Two hinged blades must be carried on a 1.17 mm rotor shaft. Speed reaches 15,500 rpm, where each blade pulls outward with about 6 N, so balance matters in all weathers.

Heights count from the motor's axis below. The shaft has a flat, 0.47 mm from its axis, with a shoulder at z = 3.35, and ends at z = 6.2. A notch in the flat, with its floor 0.15 mm from the axis, takes the point of a 1 x 3.5 mm screw at z = 4.2, whose head is 2.2 mm across. The bush under the hub ends at z = 2.9. The arm's back rises from z = 2.65 at 4.6 mm from the axis to 3.7 at 7.1 mm.

Blade eyes are 0.8 mm thick, 2.9 mm in radius, with 2.6 mm holes, 5 mm either side of the axis. They must swing freely and stop when folded back. A cap lies over them at z = 6.5, held by two 1.2 mm screws that reach down to z = 3.7. 200,000 a year.

Acetal takes up hardly any water, so the hub keeps its balance and its grip on the screws. It is moulded, with one slide for the side screw's hole.

A plate of 15.5 x 6.5 x 0.7 mm carries two bosses of 2.4 mm. They stand 1 mm over the plate, so the 0.8 mm eyes stay free when the cap is screwed down hard. Six newtons on 2.4 x 0.8 mm is 3 MPa. A 3.8 mm boss in the middle stops the folded blades.

The bore has a flat that matches the shaft's and sits on its shoulder. The side screw runs in a boss that ends with the plate, 3.25 mm from the axis. The head stays 0.4 mm clear of it, so the point is sure to reach the notch.

Screw and boss sit on one side, so a counterweight hangs under the plate on the other. Its outer ends slope up, to clear the rising back of the arm.

The model, in CadQuery:

```python
"""Hub."""

import cadquery as cq

SHAFT_D = 1.2
SHAFT_PLAY = 0.03
FLAT_Y = 0.47
FLAT_Z = 3.35
BUSH_L = 0.9
ROOF_Z = 2
HINGE_X, HUB_L, HUB_W, HUB_LOW, HUB_PLATE_Z, HUB_T = 5, 15.5, 6.5, ROOF_Z + BUSH_L + 0.15, 4.8, 0.7
LOCK_Z = 4.2
LOCK_SCREW = (1, 3.5)
COLLAR_D, BOSS_D, STOP_D, LOCK_BOSS_D, BLADE_SCREW = 3.6, 2.4, 3.8, 2.2, (1.2, 3.5)
WEIGHT_R, WEIGHT_Y, WEIGHT_KNEE, WEIGHT_SLOPE = 5.8, -0.8, 4.9, 0.42  # the counterweight to the lock screw, which slopes up to clear the arm
BLADE_T = 0.8
BLADE_PLAY = 0.1
BLADE_Z = HUB_PLATE_Z + HUB_T + BLADE_PLAY + BLADE_T / 2
CAP_Z = BLADE_Z + BLADE_T / 2 + BLADE_PLAY


def level(z):
    return cq.Workplane("XY", origin=(0, 0, z))


def pilot(screw):
    """The hole in which a self-tapping screw cuts its thread."""
    return round(0.8 * screw[0], 1)


def turned(profile):
    """An upright round body from its (radius, z) corners."""
    return cq.Workplane("XZ").polyline(profile).close().revolve(360, (0, 0, 0), (0, 1, 0))


def lock_hole():
    """The lock screw's hole, from the bore's flat outward."""
    return cq.Workplane("XZ", origin=(0, FLAT_Y + SHAFT_PLAY / 2, LOCK_Z)).circle(pilot(LOCK_SCREW) / 2).extrude(-20)


plate_top = HUB_PLATE_Z + HUB_T
hinges = [(-HINGE_X, 0), (HINGE_X, 0)]
hub = level(HUB_PLATE_Z).slot2D(HUB_L, HUB_W).extrude(HUB_T).faces("<Z").edges().fillet(0.25)

# Collar, and the lock screw's boss, which ends with the plate and leaves the head clear
hub = hub.union(level(HUB_LOW).circle(COLLAR_D / 2).extrude(HUB_PLATE_Z - HUB_LOW))
lock_boss = (
    cq.Workplane("XZ")
    .moveTo(-LOCK_BOSS_D / 2, plate_top)
    .lineTo(-LOCK_BOSS_D / 2, LOCK_Z)
    .threePointArc((0, LOCK_Z - LOCK_BOSS_D / 2), (LOCK_BOSS_D / 2, LOCK_Z))
    .lineTo(LOCK_BOSS_D / 2, plate_top)
    .close()
    .extrude(-HUB_W / 2)
)
hub = hub.union(lock_boss)

# The counterweight to that screw and its boss, under the plate's other side
weight = (
    level(HUB_LOW)
    .slot2D(HUB_L, HUB_W)
    .extrude(plate_top - HUB_LOW)
    .intersect(cq.Workplane("XY").box(HUB_L, HUB_W, CAP_Z, centered=(True, False, False)).translate((0, WEIGHT_Y - HUB_W, 0)))
    .intersect(turned([(0, HUB_LOW), (WEIGHT_KNEE, HUB_LOW), (WEIGHT_R, HUB_LOW + WEIGHT_SLOPE * (WEIGHT_R - WEIGHT_KNEE)), (WEIGHT_R, plate_top), (0, plate_top)]))
)
hub = hub.union(weight)

# The blades turn on two bosses and fold against the one between them
hub = hub.union(level(plate_top).circle(STOP_D / 2).extrude(CAP_Z - plate_top))
hub = hub.union(level(plate_top).pushPoints(hinges).circle(BOSS_D / 2).extrude(CAP_Z - plate_top))
hub = hub.union(level(HUB_PLATE_Z).pushPoints(hinges).circle(BOSS_D / 2).extrude(CAP_Z + HUB_T - BLADE_SCREW[1] - HUB_PLATE_Z))
hub = hub.cut(level(0).pushPoints(hinges).circle(pilot(BLADE_SCREW) / 2).extrude(CAP_Z))

# The bore has a flat, whose lower end seats on the shaft's shoulder
bore = turned([(0, HUB_LOW), (SHAFT_D / 2 + 0.15, HUB_LOW), (SHAFT_D / 2, HUB_LOW + 0.15), (SHAFT_D / 2, CAP_Z), (0, CAP_Z)])
flat = cq.Workplane("XY").box(2, 1, CAP_Z, centered=False).translate((-1, FLAT_Y + SHAFT_PLAY / 2, FLAT_Z))
hub = hub.cut(bore.cut(flat)).cut(lock_hole())

result = hub
```
